Padlocking a rotary switch handle: a bolt inside the handle is pushed 10.3 mm into the switch, and the padlocks then keep it there.

Measure x from the shaft's axis along the grip, z from the panel toward the user, bolt at rest:
- The handle's passage narrows from 5.1 mm wide near the panel to 4.2 mm at its roof, z = 49.5, where it ends at x = 64.2. Its lower end is at z = 0.5.
- The slot to enter is 5 mm wide, x = 13.5 to 24.5, in a steel plate at z = -4.5 to -7.
- At rest, the padlock opening must be above z = 34.3; pressed in, below it.
- It takes three shackles of 8 mm.
- A push cap grips the bolt with two barbed legs at x = 19 to 26.5. The barbs catch at z = 37.
- A 32 N m heave on the locked handle must not free it.
- 20,000 a year.

All the features lie in one plane, so the bolt is a flat blank 4 mm thick, pierced and blanked. The stem is 9 mm wide, from x = 14 to 23. Pressed in, its nose goes 2.8 mm beyond the steel plate.

The heave gives 32 N m / 18.5 mm = 1,730 N at the nose, across the thin direction. With 6.25 mm from handle to plate, bending reaches 1,730 × 6.25 / 24 mm³ = 450 MPa. Untreated C45 would yield at about 370 MPa, so it is quenched and tempered to 38 HRC, then zinc plated.

The arm runs out under the grip to x = 64. Its eye is 26 x 8.4 mm, three shackles side by side, with about 5 mm of steel around it. At rest its lower edge is at z = 36.2; pressed, its top is at 34.3. A window across the stem's head takes the cap's barbs.

CAD program (CadQuery, mm):

```python
"""Lock bolt. Drawn as seen from below: x along the grip, y toward the operator. Its nose enters the front plate only at OFF."""

import cadquery as cq

HUB_Z = 0.5
CAP_X = (-28, 30.5)
LOCK_T = 4
LOCK_STEM = (14, 23)
LOCK_END = 64
LOCK_ARM = (31.3, 49.5)
LOCK_EYE = (46, 40.4)
EYE_L = 26
EYE_W = 8.4
BARB_Z = 37
LEGS_X = (19, 26.5)

(left, right), (low, high) = LOCK_STEM, LOCK_ARM

# Stem and arm, with the corners rounded
bolt = (
    cq.Workplane("XY")
    .polyline([
        (left, HUB_Z),
        (right, HUB_Z),
        (right, low - 8),
        (CAP_X[1] + 3, low),
        (LOCK_END, low),
        (LOCK_END, high),
        (left, high),
    ])
    .close()
    .extrude(LOCK_T / 2, both=True)
)
stem_corners = cq.selectors.BoxSelector(
    (left - 1, HUB_Z - 1, -LOCK_T), (CAP_X[1] + 4, low + 1, LOCK_T)
)
bolt = bolt.edges("|Z").edges(stem_corners).fillet(2)
bolt = bolt.edges("|Z").edges(">X").edges("<Y").fillet(6)
bolt = bolt.edges("|Z").edges(">Y").fillet(1.5)

# Window for the barb
y0, y1 = BARB_Z - 4.8, BARB_Z + 0.1
window = (
    cq.Workplane("XY")
    .center(sum(LEGS_X) / 2, (y0 + y1) / 2)
    .rect(LEGS_X[1] - LEGS_X[0], y1 - y0)
    .extrude(LOCK_T, both=True)
    .edges("|Z")
    .fillet(0.3)
)

# Long eye
eye = (
    cq.Workplane("XY")
    .center(*LOCK_EYE)
    .slot2D(EYE_L, EYE_W)
    .extrude(LOCK_T, both=True)
)

result = bolt.cut(window).cut(eye)
```
